The fixed part of a lift truck's mast has a channel rail in front and a square post behind it on each side. They must work together as one deep beam. Your part joins rail and post at five heights a side, so 400 pieces a year.

Take the mast's outer side face as datum; rail and post are both flush with it. The gap between them is 278.8. The post's face is 76.2 wide and the rail's flange 66.7, both measured inward. The post is a tube with a 6.35 wall, and its corners are rounded to 9.5. A moving stage passes 76 inside the datum face and sways a few millimetres. When the mast bends, rail and post try to slide past each other lengthwise, with up to 10 kN on each part. All of it is weldable steel, painted afterwards.

With its ends held, each tie bends in an S. The greatest moment is at the ends: 10 kN over half the gap, or 1.39 kN m. A closed section suits this, and it also resists twist if the mast is pushed sideways.

I use rectangular tube in S355, 50.8 x 63.5 with a 6.35 wall, standing with its longer side upright along the mast. With its rounded corners the section modulus is 19,000 mm³, so the stress is 73 MPa, moderate enough for welded ends.

The 50.8 width lies flush with the outer face. That leaves 16 mm of the rail's flange free inside for the weld, and 25 mm to the moving stage. On the outer side there is no ledge for a fillet, so the tie's outer wall needs a groove weld at both ends. At the post it stands over the rounded corner, where the gap widens from 0.5 to 9.5 mm, and the weld must fill this flush. At the rail the wall's edge is ground to a bevel first. The tube is sawn square to 278.8 and has no holes, so all ten pieces are alike.

The part in OpenSCAD (millimetres):

```openscad
// Side tie, drawn on end: Z runs from post to rail and Y along the mast. The origin is in the middle of the section, 25.4 inside the mast's outer face.

$fn = 96;

rear_post = [76.2, 76.2, 6.35];
side_tie = [50.8, 63.5, 6.35];
rail_x = 355;
eps = 0.01;

function corner_radius(section) = round(1.5 * section[2] * 10) / 10;

module rounded_rectangle(width, height, radius) {
    offset(r = radius)
        square([width - 2 * radius, height - 2 * radius], center = true);
}

// A sawn length of rectangular hollow section along Z.
module hollow(section, length) {
    width = section[0];
    height = section[1];
    wall = section[2];
    difference() {
        linear_extrude(height = length)
            rounded_rectangle(width, height, corner_radius(section));
        translate([0, 0, -eps])
            linear_extrude(height = length + 2 * eps)
                rounded_rectangle(width - 2 * wall, height - 2 * wall, corner_radius(section) - wall);
    }
}

hollow(side_tie, rail_x - rear_post[0]);
```
